Design the lower rear rail of a turntable's welded cabinet frame. It also has to hold the machine's electrical sockets, which must stay put when the rear panel is taken off.

Datum: middle of the rail's lower edge, x to the right seen from inside, y up.
- Posts stand at x = ±148. An 8 mm base plate meets the inner face from y = 0 to 8.
- A socket plate of 128 x 60 mm lies on the outer face, centred at (−68, 56), with M5 screws on 114 x 46.
- Behind that plate, socket tails, nuts and cables need a clear space of 90 x 30 mm.
- The rear panel's foam gasket seals round the socket plate and needs a flat land 12 mm wide, starting 2 mm outside it.
- One M6 panel screw comes at (0, 12).
- Loads are tugs on the cables. Dusty booth; 60 a year.

Rail and socket mount are one flat piece. A separate bracket would put a joint across the gasket's land, and dust would find it.

The bar is 296 long, 20 high and 6 thick. A tab 156 wide rises from it to 100 mm, which leaves 14 mm round the socket plate: the 2 mm gap and the gasket's 12.

The opening is 100 x 38 with corners of 5. It passes tails and nuts, and leaves 7.5 mm of metal to each M5 thread. Threads run through the full 6 mm, so the plate comes off from outside with no loose nuts.

The stepped outline and window suit laser cutting from S235 plate, which also welds to posts and base. The holes are left out of the laser's cut, and drilled and tapped after welding, so they stay true to the frame.

CAD program (build123d, mm):

```python
"""Connector rail."""

from build123d import *

CABINET = 384
PANEL_T = 2
SCREW_ROWS = (12, 160, 298)
GASKET_GAP = 2
POST, POST_WALL = 40, 6  # equal angle
RAIL_T = POST_WALL
LOWER_RAIL_H = 20
GLAND_AT = (-68, 56)
GLAND_SIZE = (128, 60)
GLAND_OPENING = (100, 38)
GLAND_SCREWS = (114, 46)
GLAND_MARGIN = 14
FRAME = CABINET - 2 * (PANEL_T + GASKET_GAP)
RAIL_L = FRAME - 2 * POST
DOWN = (Align.CENTER, Align.CENTER, Align.MAX)
FOOTED = (Align.CENTER, Align.MIN)
FLIP = Rot(180, 0, 0)


def corners_of(width, height, at=(0, 0)):
    return [(at[0] + i * width / 2, at[1] + j * height / 2) for i, j in ((1, 1), (-1, 1), (-1, -1), (1, -1))]


GLAND_TAB = (GLAND_SIZE[0] + 2 * GLAND_MARGIN, GLAND_AT[1] + GLAND_SIZE[1] / 2 + GLAND_MARGIN)


def holes(places, d, z=0, depth=None, up=False, cbore=None, lead=0):
    """Holes from the face at z, downward or upward, through unless a depth is given; with a counterbore or a lead-in chamfer."""
    with Locations(*[Pos(x, y, z) * (FLIP if up else Rot()) for x, y in places]):
        Cylinder(d / 2, depth or 50, align=DOWN, mode=Mode.SUBTRACT)
        if cbore:
            Cylinder(cbore[0] / 2, cbore[1], align=DOWN, mode=Mode.SUBTRACT)
        if lead:
            Cone(d / 2, d / 2 + lead, lead, align=DOWN, mode=Mode.SUBTRACT)


with BuildPart() as bar:
    with BuildSketch():
        Rectangle(RAIL_L, LOWER_RAIL_H, align=FOOTED)
        with Locations((GLAND_AT[0], 0)):
            Rectangle(*GLAND_TAB, align=FOOTED)
        with Locations(GLAND_AT):
            RectangleRounded(*GLAND_OPENING, 5, mode=Mode.SUBTRACT)
    extrude(amount=RAIL_T)
    holes([(0, SCREW_ROWS[0])], 6, up=True)
    holes(corners_of(*GLAND_SCREWS, GLAND_AT), 5, up=True)

result = bar.part
```
